- Hub of a hand-held machine's abrasive drum, 100,000 a year. Datum: its axis and mid-length.
- A 19 mm spindle passes right through, with one 6 mm wide key, or two opposite, along the whole seat. Keys stand 2.5 to 3.5 mm proud. Either end may go on first.
- A shoulder and a washer, each 25 to 28 mm in diameter, clamp the ends at ±50 mm.
- Abrasive roots stand on a true 50 mm cylinder along the full length, set in a resin ring. The ring must stay put, round and along, even if its bond fails.
- A label sticks to one end, between 30 and 60 mm diameter.
- Axis within 0.2 mm of the spindle's when clamped.
- Loads: 10 N·m for a moment on one key, 100 N sideways, 3,000 rpm.
- Wet or dry, with steel dust. At most 120 g.

The hub must centre well, weigh little and need no machining, so it is injection moulded in PA6. Moulded lying down, it keeps a parallel 50 mm outside.

The seat is drafted from the middle. A parallel land, 19.2 mm in diameter and 20 mm long, centres the spindle with 0.1 mm offset at most; beyond it the bore opens at 0.25 degrees to chamfered mouths. Four keyways, 6.2 mm wide with floors 13.2 mm from the axis, clear the tallest key, which reaches 13.0 mm. A snag presses one flank with 930 N over 1.9 × 20 mm, or 24 MPa. That also pulls at the corners of the keyway's floor, and PA6 cracks from sharp corners, so all eight have a radius of at least 0.25 mm along the whole seat; the key's chamfered edges clear it.

Four pockets from each end bring the mass to about 95 g. They leave a 2 mm web at mid-length and a spoke behind each keyway to carry torque outward.

Two half-round grooves, 1.2 mm deep and 80 mm long, key the resin. They lie behind opposite spokes, so the outer tube is not thinned there, and they face the mould halves, so they release.

CAD program (CadQuery, mm):

```python
"""Core. The barrel with four pockets in each end, which leave a wall round the seat and a spoke behind each keyway."""

from math import hypot, radians, tan
import cadquery as cq

WIDTH = 100
BORE_D = 19.2
KEYWAYS = 4
KEYWAY_W = 6.2
KEYWAY_DEPTH = 3.6  # more than the standard's 2.8, for keys that stand up to 3.5 proud
KEYWAY_R = BORE_D / 2 + KEYWAY_DEPTH
KEYWAY_FILLET = 0.25  # in the floor's corners, where the key's chamfered edges clear it
KEYWAY_LIP = 1  # radius from flank to bore
LAND = 20  # parallel at mid-length: it centres the core and takes the keys, and the clamped ends hold it square
SEAT_DRAFT = 0.25  # from the land to the mouths, on polished pins
LEAD_IN = 0.5  # chamfer round both mouths
CORE_D = 50  # parallel, a seat for the flap roots from end to end
WALL = 3  # round the spindle seat
SPOKE = 2.5
POCKET_D = 45  # inside the outer tube
POCKET_FILLET = 1.5
POCKET_DRAFT = 0.6
FLOOR_FILLET = 0.7  # in the pockets
MID_WEB = 2  # between the pockets of the two ends
GROOVES, GROOVE_R, GROOVE_L = 2, 1.2, 80  # behind opposite spokes; they key the adhesive round and along the core


def seat_section(grow=0):
    """The bore with its keyways, grown by an even margin."""
    length = KEYWAY_R + grow
    return (
        cq.Sketch()
        .circle(BORE_D / 2 + grow)
        .parray(length / 2, 0, 360, KEYWAYS)
        .rect(length, KEYWAY_W + 2 * grow)
        .reset()
        .clean()
        .vertices()
        .filter(lambda v: v.Center().Length < KEYWAY_R)
        .fillet(KEYWAY_LIP - grow)
        .reset()
        .vertices()
        .filter(lambda v: v.Center().Length > length)
        .fillet(KEYWAY_FILLET + grow)  # the keyways' floor corners
        .reset()
    )


def pocket_section(inset=0):
    """The pocket between the first two spokes, shrunk by an even margin."""
    length = KEYWAY_R + WALL + inset
    width = KEYWAY_W + 2 * (WALL + inset)
    corner_r = hypot(length, width / 2)

    def on_wall_corner(v):
        return abs(v.Center().Length - corner_r) < 1e-3

    return (
        cq.Sketch()
        .circle(POCKET_D / 2 - inset)
        .circle(BORE_D / 2 + WALL + inset, mode="s")
        .parray(length / 2, 0, 360, KEYWAYS)
        .rect(length, width, mode="s")
        .reset()
        .parray(CORE_D / 4, 0, 360, KEYWAYS)
        .rect(CORE_D / 2, SPOKE + 2 * inset, mode="s")
        .reset()
        .push([(CORE_D / 4, CORE_D / 4)])
        .rect(CORE_D / 2, CORE_D / 2, mode="i")
        .reset()
        .vertices()
        .filter(lambda v: not on_wall_corner(v))
        .fillet(POCKET_FILLET - inset)
        .reset()
        .vertices()
        .filter(on_wall_corner)
        .fillet(POCKET_FILLET + inset)  # the wall's outer corners
        .reset()
    )


def loft_down(z, depth, upper, lower):
    """A solid from one section at z to another below it."""
    return (
        cq.Workplane("XY", origin=(0, 0, z))
        .placeSketch(upper, lower.moved(cq.Location(cq.Vector(0, 0, -depth))))
        .loft(ruled=True)
    )


def core_outside():
    """The grooved barrel that the adhesive covers, centred on the origin."""
    grooves = (
        cq.Workplane("XY")
        .polarArray(CORE_D / 2, 0, 360, GROOVES)
        .circle(GROOVE_R)
        .extrude(GROOVE_L / 2, both=True)
    )
    return cq.Workplane("XY").cylinder(WIDTH, CORE_D / 2).cut(grooves)


flare_l = (WIDTH - LAND) / 2 - LEAD_IN
flare = flare_l * tan(radians(SEAT_DRAFT))
land = cq.Workplane("XY").placeSketch(seat_section()).extrude(LAND / 2, both=True)
drafted = loft_down(WIDTH / 2 - LEAD_IN, flare_l, seat_section(flare), seat_section())
mouth = loft_down(WIDTH / 2, LEAD_IN, seat_section(flare + LEAD_IN), seat_section(flare))

pocket_l = (WIDTH - MID_WEB) / 2
pocket_inset = pocket_l * tan(radians(POCKET_DRAFT))
pocket = (
    loft_down(WIDTH / 2, pocket_l, pocket_section(), pocket_section(pocket_inset))
    .faces("<Z")
    .edges()
    .fillet(FLOOR_FILLET)
)
pockets = [pocket.rotate((0, 0, 0), (0, 0, 1), i * 360 / KEYWAYS) for i in range(KEYWAYS)]

core = core_outside().cut(land)
for tool in [drafted, mouth, *pockets]:
    core = core.cut(tool).cut(tool.mirror("XY"))

result = core
```
